Two levers lower a road roller and press it down through springs. One design serves both sides. Datum: pivot axis and inner face; x runs toward the roller.

- Pivot: 20 mm rod, held by a 6 mm cross pin 8 mm from the inner face.
- A tube between the levers bolts on with M8 at x = 48 and 128.
- A 12 mm crank pin reaches 12 mm past the inner face and travels from x = 163 to 283.
- Roller axle: 19.96 mm, at x = 442, pushed back up to 40 mm against a spring 19 mm across and 128 mm long, with a 4 mm seat.
- Cover on the outer face: M4 at (154, 0), (247, 0) and (432, ±15).
- Loads: from the road, 145 N across the lever and 230 N along it; from the crank, on one side, 440 N.
- Room: 30 mm thick, 60 mm wide.
- Wet grit; 40 a year.

The spring settles the thickness. It is 19 mm across, so I sink it in a pocket 20 mm deep and leave a 5 mm floor, which makes 25 mm. The pocket is 20.3 mm wide, and a cross cut squares its end at x = 300 to give the spring a flat seat. Over the axle's 40 mm of travel the slot goes right through, and the axle slides in it.

From the inner face, a groove 12.2 mm wide and 14 mm deep guides the crank pin. It ends 9 mm short of the pocket, so neither weakens the other.

With a width of 40 mm the walls beside the pocket are almost 10 mm thick, and 4.5 mm at the cross cut. The largest bending moment, 145 N x 0.3 m = 43 N m at the tube, gives about 7 MPa.

Features on both faces and the cross pin's hole in the edge call for milling, in three set-ups from flat bar. 6061 keeps the lever light and takes the threads; anodising protects it. The pivot hole is a close fit, 20.05 mm.

The model, in FreeCAD:

```python
"""Roller lever."""

import math
import FreeCAD as App
import Part
from FreeCAD import Vector

TUBE = 40
FLOOR_Z = 454
RAIL_Z = FLOOR_Z - TUBE / 2
PIVOT_Y, PIVOT_Z = 104, RAIL_Z - 1.5
LEVER_T = 25
LEVER_W = 40
LEVER_L = 442
LEVER_DIP = 38.5
ROD_D = 20
CRANK_Y = -200
CRANK_Z = 290
CRANK_L = 181
CRANK_PIN = 12
LEVER_EYE = ROD_D + 0.05
LEVER_PIN = 6
GROOVE = (CRANK_PIN + 0.2, 14)
BRACE = {"along": 88, "screws": 80}  # the torque tube between the levers
POCKET, ROLLER_FLOAT, SPRING_SEAT = (ROD_D + 0.3, 20), 40, 4  # the lever's spring pocket and the axle's travel in it
ROLLER_SPRING = {"fitted": 128}
PITCHES = {2.5: 0.45, 3: 0.5, 4: 0.7, 5: 0.8, 6: 1, 8: 1.25, 10: 1.5, 16: 2}
X = Vector(1, 0, 0)
Y = Vector(0, 1, 0)
Z = Vector(0, 0, 1)

ROLLER_ARM = Vector(0, -math.cos(math.radians(LEVER_DIP)), -math.sin(math.radians(LEVER_DIP)))
PIVOT_TO_CRANK = Vector(0, CRANK_Y - PIVOT_Y, CRANK_Z - PIVOT_Z)
CRANK_HUB = Vector(PIVOT_TO_CRANK.dot(ROLLER_ARM), PIVOT_TO_CRANK.dot(X.cross(ROLLER_ARM)), 0)
PIN_ALONG = CRANK_HUB.x - math.sqrt(CRANK_L ** 2 - CRANK_HUB.y ** 2)


def tapped(m, depth, place, inward):
    """Blind threads, drilled three pitches deeper."""
    return [
        Part.makeCylinder((m - PITCHES[m]) / 2, depth + 3 * PITCHES[m], place, inward),
        Part.makeCylinder(m / 2, depth, place, inward),
    ]


LEVER_SLOT = (PIN_ALONG - 6, math.sqrt(CRANK_HUB.Length ** 2 - CRANK_L ** 2) + 2)
POCKET_END = LEVER_L - ROD_D / 2 - SPRING_SEAT - ROLLER_SPRING["fitted"]
LEVER_SCREWS = [Vector(x, 0, LEVER_T) for x in (154, 247)] + [Vector(LEVER_L - 10, y, LEVER_T) for y in (-15, 15)]
BRACE_SCREWS = [Vector(BRACE["along"] + x, 0, 0) for x in (-BRACE["screws"] / 2, BRACE["screws"] / 2)]


def slot(start, end, width, z0, z1):
    a = Vector(start[0], start[1], z0)
    b = Vector(end[0], end[1], z0)
    along = (b - a).normalize() * (width / 2)
    side = Z.cross(along)
    outline = Part.Wire([
        Part.LineSegment(a - side, b - side).toShape(),
        Part.Arc(b - side, b + along, b + side).toShape(),
        Part.LineSegment(b + side, a + side).toShape(),
        Part.Arc(a + side, a - along, a - side).toShape(),
    ])
    return Part.Face(outline).extrude(Vector(0, 0, z1 - z0))


POCKET_SLOTS = [((POCKET_END + POCKET[0] / 2 + 1, 0), (LEVER_L, 0), POCKET[0]), ((POCKET_END + 5.5, -10), (POCKET_END + 5.5, 10), 11)]
FLOAT_SLOT = ((LEVER_L - ROLLER_FLOAT, 0), (LEVER_L, 0), POCKET[0])

lever = slot((0, 0), (LEVER_L, 0), LEVER_W, 0, LEVER_T)

cuts = [slot((LEVER_SLOT[0], 0), (LEVER_SLOT[1], 0), GROOVE[0], 0, GROOVE[1])]  # the crank's groove
for pocket in POCKET_SLOTS:
    cuts.append(slot(*pocket, LEVER_T - POCKET[1], LEVER_T))
cuts.append(slot(*FLOAT_SLOT, 0, LEVER_T))
cuts.append(Part.makeCylinder(LEVER_EYE / 2, LEVER_T))
cuts.append(Part.makeCylinder((LEVER_PIN - 0.03) / 2, 2 * LEVER_W, Vector(0, -LEVER_W, 8), Y))
for place in LEVER_SCREWS:
    cuts += tapped(4, 7, place, -Z)
for place in BRACE_SCREWS:
    cuts += tapped(8, 14, place, Z)

for tool in cuts:
    lever = lever.cut(tool)

result = lever.removeSplitter()
Part.show(result)
```
